Design the metal housing that guides an SFF-8644 plug into its receptacle on a circuit board and screens it. Each card has two, so 20,000 are needed a year.

Datum: under the middle of the mouth, on the board's surface; x inward, y across, z up; mm.

- Clear opening 10.75 wide, 11.94 high. The plug must slide in without catching.
- The plug's latch needs two roof openings, 1.5 x 1.3, at x 1.65, y ±4.
- The receptacle stands on the board from x 24.55 to 38.55, 10.55 wide and 12.09 high. Its contact tails fill the board within y ±4.8.
- The board starts at x 7.15, but within y ±5.6 only at x 9.25, which leaves room for the sprung contact under the housing. It is 1.57 thick. It can have plated holes and earth pads beside the housing. The next port is 20 away.
- The outside stays smooth to x 9 for a sprung contact soldered round the mouth.
- Loads: 30 N outward on the latch, 40 N sideways on the plug's tail.

One folded blank does the whole job. Nickel silver strip, 0.25 mm thick, stamps cleanly and solders well; a progressive die forms it and closes it over a mandrel, and it is then nickel-plated.

Six legs with pierced eyes, 1.2 mm wide, press into 1.0 mm plated holes. Friction alone is a poor hold against a cable pulled sideways, so four feet, each 3.5 mm long, turn outward to be soldered.

The lower edge of a wall can fold in as floor or out as a foot, not both. The floor therefore stops at x 9.4 and starts again at 15.8. A tongue 4.8 mm wide runs across that break, to 0.25 mm short of the rear floor, so that the plug does not drop in and catch. Three dovetails lock the floor's seam.

Between each latch window and the mouth lies 0.9 mm of roof. If one window takes the full 30 N, the shear is 30 / (2 x 0.9 x 0.25) = 67 MPa, which is low for this alloy.

The model, in CadQuery:

```python
"""Cage. Origin: under the middle of the mouth, on the board."""

import cadquery as cq

PORT_W, PORT_H = 10.75, 11.94
CAGE_T, CAGE_L = 0.25, 38.9
CAGE_W, CAGE_H = PORT_W + 2 * CAGE_T, PORT_H + 2 * CAGE_T
LATCH_X, LATCH_PITCH, LATCH_L, LATCH_W = 1.65, 8, 1.5, 1.3  # windows for the plug's latch
FLOORS, SEAM = ((0, 9.4), (15.8, 23)), 0.05  # floor flaps, from and to
RUNNER_L, RUNNER_W = FLOORS[1][0] - CAGE_T, 4.8  # the front floor runs on as a tongue, which carries the plug onto the rear one
DOVETAIL_XS, DOVETAIL_NECK, DOVETAIL_HEAD, DOVETAIL_H = (2.4, 6.8, 19.4), 1.6, 2.4, 1.2  # they lock the floor's seam
FOOT_XS, FOOT_L, FOOT_W = (11.8, 25.4), 3.5, 1.5  # soldered to earth pads: they hold the cage down against the cable
BRIDGES, BRIDGE_Z, BRIDGE_W, BRIDGE_H = ((11.7, 3.3), (14.9, 2.1), (18.3, 3.7), (29.7, 2.4)), 10, 1.5, 0.35
EAR_L, EAR_Z0, EAR_Z1 = 3.7, 1, 11
SKIRT_Z = 2 * CAGE_T  # lower edge of the walls between the flaps
LEG_XS = (14.7, 30, 36)
LEG_SIDE = ((0.75, SKIRT_Z), (0.75, 0), (0.48, 0), (0.6, -0.7), (0.6, -1.1), (0.25, -2.4))  # half width and height from shoulder to tip
EYE_Z, EYE_L, EYE_W = -0.9, 1.4, 0.4
DOVETAIL = [(-DOVETAIL_NECK / 2, 0), (-DOVETAIL_HEAD / 2, DOVETAIL_H), (DOVETAIL_HEAD / 2, DOVETAIL_H), (DOVETAIL_NECK / 2, 0)]
SEAM_LINE = [(0, 0), *[(x + dx, y) for x in DOVETAIL_XS for dx, y in DOVETAIL], (FLOORS[-1][1], 0)]
LEG_OUTLINE = [(-w, z) for w, z in LEG_SIDE] + [*reversed(LEG_SIDE)]


def bent(workplane, points, thickness, radius):
    """The section of a bent strip, from its middle line and inside radius."""
    start, corner, end = (cq.Vector(*p) for p in points)
    u, v = (start - corner).normalized(), (end - corner).normalized()
    diagonal = (u + v).normalized()
    centre = corner + (u + v) * (radius + thickness / 2)
    outside = radius + thickness

    def xy(p):
        return p.x, p.y

    return (
        workplane.moveTo(*xy(start + v * (thickness / 2)))
        .lineTo(*xy(centre - v * radius))
        .threePointArc(xy(centre - diagonal * radius), xy(centre - u * radius))
        .lineTo(*xy(end + u * (thickness / 2)))
        .lineTo(*xy(end - u * (thickness / 2)))
        .lineTo(*xy(centre - u * outside))
        .threePointArc(xy(centre - diagonal * outside), xy(centre - v * outside))
        .lineTo(*xy(start - v * (thickness / 2)))
        .close()
    )


def bridges(y):
    """The bridges as solid blocks, standing on the given y."""
    blocks = cq.Workplane("XY", origin=(0, y, BRIDGE_Z - BRIDGE_W / 2))
    for x, length in BRIDGES:
        blocks = blocks.polyline([
            (x - length / 2, 0),
            (x + length / 2, 0),
            (x + length / 2 - BRIDGE_H, BRIDGE_H),
            (x - length / 2 + BRIDGE_H, BRIDGE_H),
        ]).close()
    return blocks.extrude(BRIDGE_W)


t, wall_y, roof_z, back_x = CAGE_T, (PORT_W + CAGE_T) / 2, CAGE_H - CAGE_T / 2, CAGE_L - CAGE_T / 2

# Half the roof and one wall
cage = bent(cq.Workplane("YZ"), [(0, roof_z), (wall_y, roof_z), (wall_y, SKIRT_Z)], t, t).extrude(CAGE_L - 3 * t)

# Floor flaps fold in, feet fold out, legs run straight on
flaps = [(x0, x1 - x0, 0) for x0, x1 in FLOORS] + [(x - FOOT_L / 2, FOOT_L, CAGE_W / 2 + FOOT_W) for x in FOOT_XS]
for x, length, end_y in flaps:
    flap = bent(cq.Workplane("YZ", origin=(x, 0, 0)), [(wall_y, 1), (wall_y, t / 2), (end_y, t / 2)], t, t)
    cage = cage.union(flap.extrude(length))
for x in LEG_XS:
    leg = (
        cq.Workplane("XZ", origin=(x, CAGE_W / 2, 0))
        .polyline(LEG_OUTLINE)
        .close()
        .moveTo(0, EYE_Z)
        .slot2D(EYE_L, EYE_W, 90)
        .extrude(t)
    )
    cage = cage.union(leg)

# Bridges on the wall
cage = cage.union(bridges(CAGE_W / 2)).cut(bridges(PORT_W / 2))

# Back wall, whose ear folds round the side and is spot-welded to it
back = bent(cq.Workplane("XZ"), [(CAGE_L - 1, roof_z), (back_x, roof_z), (back_x, t)], t, t).extrude(-(PORT_W / 2 - 2 * t))
ear = bent(
    cq.Workplane("XY", origin=(0, 0, EAR_Z0)),
    [(back_x, 0), (back_x, wall_y + t), (CAGE_L - EAR_L, wall_y + t)], t, t,
).extrude(EAR_Z1 - EAR_Z0)
latch = cq.Workplane("XY", origin=(LATCH_X, LATCH_PITCH / 2, CAGE_H)).box(LATCH_L, LATCH_W, 1)
cage = cage.union(back).union(ear).cut(latch)
cage = cage.mirror("XZ", union=True)

# The floor's runner, and the dovetailed seam along it
runner = cq.Workplane("XY").box(RUNNER_L, RUNNER_W, t, centered=(False, True, False))
seam = cq.Workplane("XY").polyline(SEAM_LINE).offset2D(SEAM / 2, "intersection").extrude(t)
cage = cage.union(runner).cut(seam)

result = cage
```
